- Job: stiffen the corner where a stone saw's base beam meets a wall post, and give the crane a place to hook on.
- Datum: the floor, and the post's inner face, which is upright.
- The beam butts against that face from 195 to 347.4 mm above the floor. The part lies against the beam's outer flank; the post's face runs on 110 mm beyond that flank.
- A wall lining starts 10 mm inside the flank, from 355 mm up, and must stay free.
- Sway load: 1.7 kN m at each corner when the carriage reverses.
- Lifting: the machine weighs 3300 kg and has four such corners. Assume that only two carry, 16 kN each.
- Yearly need: 160, in a wet workshop.

A flat plate against the beam's flank reaches both members without touching the lining. I laser-cut it from 9.53 mm S235 and weld it to both.

It overlaps the beam by 140 mm and climbs the post from 130 to 870 mm, tapering to 60 mm near the top, where less moment is left. If the plate alone took the sway at the beam's top edge, the stress would be 1.7 x 10⁶ / (9.53 x 140² / 6) = 55 MPa.

The lifting eye is a 50 mm hole, 48 mm from the post and 490 mm up. Beside it about 67 mm of plate remains, so 16 kN gives 16,000 / (67 x 9.53) = 25 MPa. The laser cuts the eye with the outline.

The model, in FreeCAD:

```python
"""Wall gusset."""

import FreeCAD as App
import Part
from FreeCAD import Vector

IN = 25.4
T10 = 9.53
BASE_Z = 195
BASE_H = 6 * IN
BASE_TOP = BASE_Z + BASE_H
GUSSET = [(0, 130), (70, 130), (140, 200), (140, BASE_TOP), (60, 850), (30, 870), (0, 870)]
GUSSET_EYE, GUSSET_EYE_D = (48, 490), 50  # lifting eye

points = [Vector(x, -T10 / 2, z) for x, z in GUSSET]
profile = Part.Face(Part.makePolygon(points + points[:1]))
plate = profile.extrude(Vector(0, T10, 0))

eye = Part.makeCylinder(
    GUSSET_EYE_D / 2,
    3 * T10,
    Vector(GUSSET_EYE[0], -1.5 * T10, GUSSET_EYE[1]),
    Vector(0, 1, 0),
)

result = plate.cut(eye)
Part.show(result)
```
